The reclining back of a lounger must stop at 78 degrees from level. A fixed lug waits under the side tube; you design the piece on the back that meets it.

All positions are from the hinge bolt. In the back's own frame, the rail that carries your part is 18 mm wide, its underside 10 mm below the bolt, and it ends 14 mm past the bolt on the seat side. With the back at 78 degrees, the lug's lower edge is level, 25 mm below the bolt and centred 44 mm behind it. The lug is a plate 4 mm thick, set crosswise, and it spans the rail's mid-plane.

With the back flat, which is 4 degrees above level, the capped end of the seat rail is 41 mm ahead of the bolt, in the same plane; stay clear of it. Each side takes 425 N when the back is pulled hard. The back frame is welded aluminium and painted. 40,000 a year.

The contact point is 38 mm out from the rail's underside and slightly beyond its end, so the piece is a leaning finger. I blank it from 4 mm 5052 strip and weld it on edge along the rail's middle, so that the load acts in the plane of the plate.

Its land is drawn turned by 78 degrees, so it lies level against the lug at the stop. It is 12 mm long before the corners are rounded and about 9 after, which covers the 4 mm lug with some error either way. Behind the land the tip is 12 mm deep.

Toward the rail the finger widens to a 32 mm root, of which about 26 mm stays flat after rounding. There the bending is 425 N x 34 mm, or about 33 MPa, which welded 5052 stands. With the back flat, the finger reaches about 27 mm ahead of the bolt, 14 mm short of the seat rail's cap. All corners have a 2 mm radius.

CAD program (CadQuery, mm):

```python
"""Stop finger. Stands on the underside of a back rail; the origin is on the hinge, and the land lies level against the stop lug."""

import math
import cadquery as cq

RAIL_H = 26
HINGE_DEPTH = 16
BACK_HEEL = 14
BACK_STOP = 78
STOP_Y = 44
STOP_DROP = 25
FINGER_ROOT, FINGER_TIP = 32, 12
LUG_T = 4
UNDERSIDE = RAIL_H - HINGE_DEPTH  # of the back rails, from the hinge bolt


def rotate(x, y, angle):
    a = math.radians(angle)
    return (x * math.cos(a) - y * math.sin(a), x * math.sin(a) + y * math.cos(a))


land, heel = (STOP_Y, -STOP_DROP), (LUG_T / 2 - BACK_HEEL, -UNDERSIDE)
tip = [(-FINGER_TIP, -FINGER_TIP), (FINGER_TIP / 2, -FINGER_TIP), (FINGER_TIP / 2, 0), (-FINGER_TIP / 2, 0)]
outline = [
    heel,
    *[rotate(land[0] + x, land[1] + y, -BACK_STOP) for x, y in tip],
    (heel[0] + FINGER_ROOT, heel[1]),
]

finger = (
    cq.Workplane("XY")
    .workplane(offset=-LUG_T / 2)
    .polyline(outline)
    .close()
    .extrude(LUG_T)
    .edges("|Z")
    .fillet(LUG_T / 2)
)

result = finger
```
